The back of a robot hand needs its outer plate. It closes the palm and grips the roots of four elastic finger joints.

Origin: centre of the wrist face, x to the fingers, y to the thumb, z = 0 in the middle of a 2 mm rubber layer. Your plate lies on that layer; a rigid frame below it will be drilled to suit.

Finger joints (x, y, heading): 115.5, 21.2, 1°; 116.8, −1.2, −3°; 115, −23.5, −9°; 110.5, −46.7, −14°. Each has an 18.5 mm wide strip that reaches 7 mm back under your plate.

Actuator cases, 34.5 × 15 mm, rise to z = 8: 69.5, 11.7, 9°; 70.2, −4.9, 5°; 66.5, −22.1, −1.5°; 63.5, −39.7, −7.5°.

The thumb base meets you along a line from (14, −3.5) at 29°. The frame's other edge passes (0, −37), (29, −44) and (80, −53.5). Its foot, 5 mm thick, runs along the wrist face up to y = 28.5; cover that too. Leave its window open, with corners at (28, −4.5), (17.5, −35.5), (32, −40) and (41, −9). Under each finger joint the frame is cut away at 45°: at z = −2.8 the cut reaches 2.9 mm back from the axis, and deeper down further.

Each finger's line pulls 45 N. Indoor use, five a year.

A flat plate with many small posts prints well with its outer face down, so ABS by filament needs no support and no tool. It is 3 mm thick with a 0.5 mm chamfer outside.

Fifteen 2.4 mm pegs stand on the inner face. Two go through each finger's strip, 4.3 mm behind the joint, so the strip is pinned and cannot pull out. However far a finger bends, its line draws it towards the palm with the whole 45 N, and the strip passes this on crosswise to its pair. With the pegs' ends glued into the frame, that is at most 45 N on 2 × 4.5 mm² of peg, or 5 MPa in shear; printed ABS bears roughly 15 MPa between its layers. The other seven pegs are 1 mm longer, for more glue area in the frame.

The four cases lie too close for full walls between them, so they share one opening, with ribs only where there is enough thickness. It leaves 0.4 mm of play in length and width. At the rear corner of the index finger's case less than 0.2 mm would be left to the thumb's edge, so the opening runs out there. Until the plate is glued down, only a strip 3.4 mm wide on the little finger's side joins its two ends. The front edge stops 0.25 mm short of each joint axis. A four-sided window lies near the wrist.

CAD program (FreeCAD, mm):

```python
"""Palm back."""

import FreeCAD as App
import Part
from FreeCAD import Vector

PLAY = 0.2
CORE_T = 2
BACK_T = 3
FRAME_Z = -13.5
CORE_Z = CORE_T / 2
SEAM = 0.25
BRIDGE = 7
PEG_D = 2.4
PEG_EDGE = 2.75
PEG_END, FRAME_PEG_END = -2.8, -3.8                       # away from the joints' bevels, pegs reach deeper into their glue
FINGER = dict(width=18.5, peg=4.3)
DIGITS = {   # first joint (x, y, heading), actuator (x, y, heading)
    "index": ((115.5, 21.2, 1), (69.5, 11.7, 9)),
    "middle": ((116.8, -1.2, -3), (70.2, -4.9, 5)),
    "ring": ((115, -23.5, -9), (66.5, -22.1, -1.5)),
    "little": ((110.5, -46.7, -14), (63.5, -39.7, -7.5)),
}
FINGERS = ("little", "ring", "middle", "index")
FOOT_T, FOOT_TOP = 5, 28.5
PALM_EDGE = [(0, -37), (16, -39.5), (29, -44), (48.5, -49.5), (80, -53.5)]
PALM_WINDOW = [(28, -4.5), (17.5, -35.5), (32, -40), (41, -9)]
PALM_PEGS = [(92, -12.5), (10, -30), (37, 1.5), (84, 27), (95, 7), (88, -50.5), (10, -14)]   # the first and the last locate
HINGE_AT = (14, -3.5)
HINGE_ANGLE = 29
ACT_L = 34.5
ACT_W = 15
ACT_H = 21.5
ACT_TOP = FRAME_Z + ACT_H


def flat(x, y, heading):
    return App.Placement(Vector(x, y, 0), App.Rotation(Vector(0, 0, 1), heading))


HINGE = flat(*HINGE_AT, HINGE_ANGLE)


def joint_pegs(sizes, x):
    return [(x, side * (sizes["width"] / 2 - PEG_EDGE)) for side in (-1, 1)]


def peg(x, y, end=PEG_END):
    tip = Part.makeCone(PEG_D / 2 - 0.3, PEG_D / 2, 0.3, Vector(x, y, end))
    shank = Part.makeCylinder(PEG_D / 2, CORE_Z - end - 0.3, Vector(x, y, end + 0.3))
    return shank.fuse(tip)


def knuckle(digit):
    return flat(*DIGITS[digit][0])


def actuator(digit):
    return flat(*DIGITS[digit][1])


def xy(at, x, y):
    p = at.multVec(Vector(x, y, 0))
    return p.x, p.y


def knuckle_pegs(digit):
    return [xy(knuckle(digit), *p) for p in joint_pegs(FINGER, -FINGER["peg"])]


def palm_front(short):
    """The outline round the four knuckles, which ends short of their axes."""
    half, corners = FINGER["width"] / 2, [(-BRIDGE - PLAY, -1), (-short, -1), (-short, 1), (-BRIDGE - PLAY, 1)]
    return [xy(knuckle(f), x, side * half) for f in FINGERS for x, side in corners][1:-1]


def block(at, x, y, length, width):
    """A cutter centred on (x, y) in the frame of an actuator."""
    box = Part.makeBox(length, width, ACT_TOP, Vector(x - length / 2, y - width / 2, 0))
    return box.transformed(at.toMatrix())


def case_opening(at):
    """Most of the play lies behind: the tendon draws a case against the wall towards its knuckle, so its pull never crosses the opening."""
    return block(at, -PLAY / 2, 0, ACT_L + 2 * PLAY, ACT_W + 2 * PLAY)


def actuator_openings():
    """The four cases lie so close that they share one opening, with ribs only where these are thick enough."""
    openings = [case_opening(actuator(f)) for f in FINGERS]
    for f, x0, x1 in (("little", -15, -7), ("ring", -13, -3), ("middle", -17, 8)):
        openings.append(block(actuator(f), (x0 + x1) / 2, ACT_W / 2, x1 - x0, 5))
    openings.append(block(actuator("index"), -ACT_L / 2 - 1.5 * PLAY + 2.5, ACT_W / 2, 5, 5))
    return openings


def plate(points):
    corners = [Vector(x, y, CORE_Z) for x, y in points]
    return Part.Face(Part.makePolygon(corners + corners[:1])).extrude(Vector(0, 0, BACK_T))


def palm_plan(short, edge=-1):
    return [*PALM_EDGE, *palm_front(short), xy(HINGE, 71.4 - 1.8 * edge, edge), xy(HINGE, -2, edge),
            (FOOT_T, xy(HINGE, -2, edge)[1]), (FOOT_T, FOOT_TOP), (0, FOOT_TOP)]


part = plate(palm_plan(SEAM, -0.2))
top_edges = [e for e in part.Edges if e.CenterOfMass.z > CORE_Z + BACK_T - 0.01]
part = part.makeChamfer(0.5, top_edges)
part = part.cut([plate(PALM_WINDOW)] + actuator_openings()).removeSplitter()

pegs = [peg(x, y, FRAME_PEG_END) for x, y in PALM_PEGS]
pegs += [peg(x, y) for f in FINGERS for x, y in knuckle_pegs(f)]

result = part.multiFuse(pegs).removeSplitter()
Part.show(result)
```
